A small pushing robot needs a cross-member that ties its two side rails together at the back and takes hits from behind.

Measure from the rails' rear ends, mid-width, and from the floor, in mm.

- Each rail end is a face 8 wide, 113 out from the middle, with M4 tapped holes 40 and 62 high.
- A lower cross-member ends 32 high, and this part rests on it.
- The underside of a 1.5 deck sheet is 82 high and reaches 50 behind the rails; it needs support there.
- The rear tyres start 123 out and end 8.5 ahead of the rails' ends.
- Loads: a 300 N knock from behind; 150 N down through the deck.
- Mass: at most 180 g, because the robot is close to its class limit.
- The screws go in from behind with a hex key; their heads are 7.6 across.
- Quantity: one a year.

The gap between the lower member and the deck is 50 mm, and the deck reaches 50 mm back, so a stock square tube of 50 x 50 x 1.5 mm in aluminium 6063-T6 fills the place. It is sawn to 270 mm and drilled.

The front wall has four 4.5 mm holes for the rail screws. Opposite each, the rear wall has a 9 mm hole that passes the 7.6 mm head and the key, so the heads clamp the front wall alone and do not squeeze the tube.

Plain, the tube weighs about 210 g. Five 40 mm holes at 45 mm pitch through the top and bottom bring it to about 160 g. The rear wall, which takes the knocks, keeps its metal apart from the access holes.

The price is strips only 5 mm wide beside each large hole. These are the weak section for a rear knock, and that load is to be tested.

The model, in CadQuery:

```python
"""Upper tube. X forward, Y left, Z up; the origin is the tube's middle, 25 behind the rails' ends and 57 above the floor."""

import cadquery as cq

M4_CLEAR = 4.5
FRAME_Z = 12
RAIL_Y = 117
RAIL_T = 8
RAIL_MID_Y = RAIL_Y - RAIL_T / 2
END_SCREWS_Z = (40, 62)
TUBE_L, TUBE_W, TUBE_T, LOWER_TUBE_H = 270, 50, 1.5, 20
UPPER_TUBE_Z = FRAME_Z + LOWER_TUBE_H + TUBE_W / 2
ACCESS_D = 9  # lets screw and key through the tube's rear wall
LIGHTENING_D, LIGHTENING_PITCH, LIGHTENING_HOLES = 40, 45, 5  # in the tube's top and bottom, to make the class weight
SIDES = (-1, 1)  # right, left
LIGHTENING_Y = [(k - (LIGHTENING_HOLES - 1) / 2) * LIGHTENING_PITCH for k in range(LIGHTENING_HOLES)]
END_SCREWS = [(side * RAIL_MID_Y, z) for side in SIDES for z in END_SCREWS_Z]


tube = (
    cq.Workplane("XZ")
    .rect(TUBE_W, TUBE_W)
    .rect(TUBE_W - 2 * TUBE_T, TUBE_W - 2 * TUBE_T)
    .extrude(TUBE_L / 2, both=True)
)
for way, d in ((1, M4_CLEAR), (-1, ACCESS_D)):
    tube = tube.cut(
        cq.Workplane("YZ", origin=(way * TUBE_W / 2, 0, 0))
        .pushPoints([(y, z - UPPER_TUBE_Z) for y, z in END_SCREWS])
        .circle(d / 2)
        .extrude(-way * TUBE_T)
    )
tube = tube.cut(
    cq.Workplane("XY")
    .pushPoints([(0, y) for y in LIGHTENING_Y])
    .circle(LIGHTENING_D / 2)
    .extrude(TUBE_W, both=True)
)

result = tube
```
